Two of these terminals join a loudspeaker's fixed leads to the thin flexible leads of its moving coil. Each stands in an insulating board. Heights run from the board's upper face.

- Board: 1 mm thick fibre, with a slot of 2.45 by 0.51 mm.
- Above: a stranded lead, 1.8 mm over its insulation, soldered on and then covered by a 4.8 mm heat-shrink sleeve.
- Below: a braided lead, 0.6 mm thick, soldered on where an iron can reach it.
- Current: 2.3 A.
- It must stay put while both joints are soldered, without glue.
- 60,000 a year.

Soldering and staking both suit brass. The tag is C260 strip, 0.46 mm thick, pierced and blanked in a progressive die and then tinned.

The blade above the board is 4.4 mm wide and 6 mm long; the tail is 2.4 mm wide. The step between them forms shoulders that stand on the board. Under the board the tail is spread to 3.2 mm, wider than the slot, so the tag is clamped without glue.

A 1.6 mm hole in the blade takes the stripped lead. The tail reaches 3.5 mm below the board, and its 0.9 mm hole holds the braid there for soldering. The weakest section for current is beside that hole: 2.3 / (1.5 × 0.46) = 3.3 A/mm², which is modest for a short piece of brass. The outer corners are rounded, so that the sleeve slides on without tearing.

The model, in CadQuery:

```python
"""Tag. Its shoulders stand on z = 0."""

import cadquery as cq

BOARD_T = 1
TAG_T, BLADE_W, BLADE_L, TAIL_W, TAIL_L, STAKE = 0.46, 4.4, 6, 2.4, 4.5, 0.4
TAG_HOLES = [((0, BLADE_L - 2.2), 1.6), ((0, 1.2 - TAIL_L), 0.9)]  # for lead and tinsel

staked = True

blade = (
    cq.Workplane("XY")
    .box(BLADE_W, TAG_T, BLADE_L, centered=(True, True, False))
    .edges("|Y and >Z")
    .fillet(0.8)
)
tail = (
    cq.Workplane("XY", origin=(0, 0, -TAIL_L))
    .box(TAIL_W, TAG_T, TAIL_L, centered=(True, True, False))
    .edges("|Y and <Z")
    .fillet(0.8)
)
tag = blade.union(tail)

for at, d in TAG_HOLES:
    tag = tag.cut(cq.Workplane("XZ").moveTo(*at).circle(d / 2).extrude(TAG_T, both=True))

if staked:  # the tail is spread under the board
    tag = tag.union(
        cq.Workplane("XY", origin=(0, 0, -BOARD_T - STAKE))
        .box(TAIL_W + 2 * STAKE, TAG_T, STAKE, centered=(True, True, False))
    )

result = tag
```
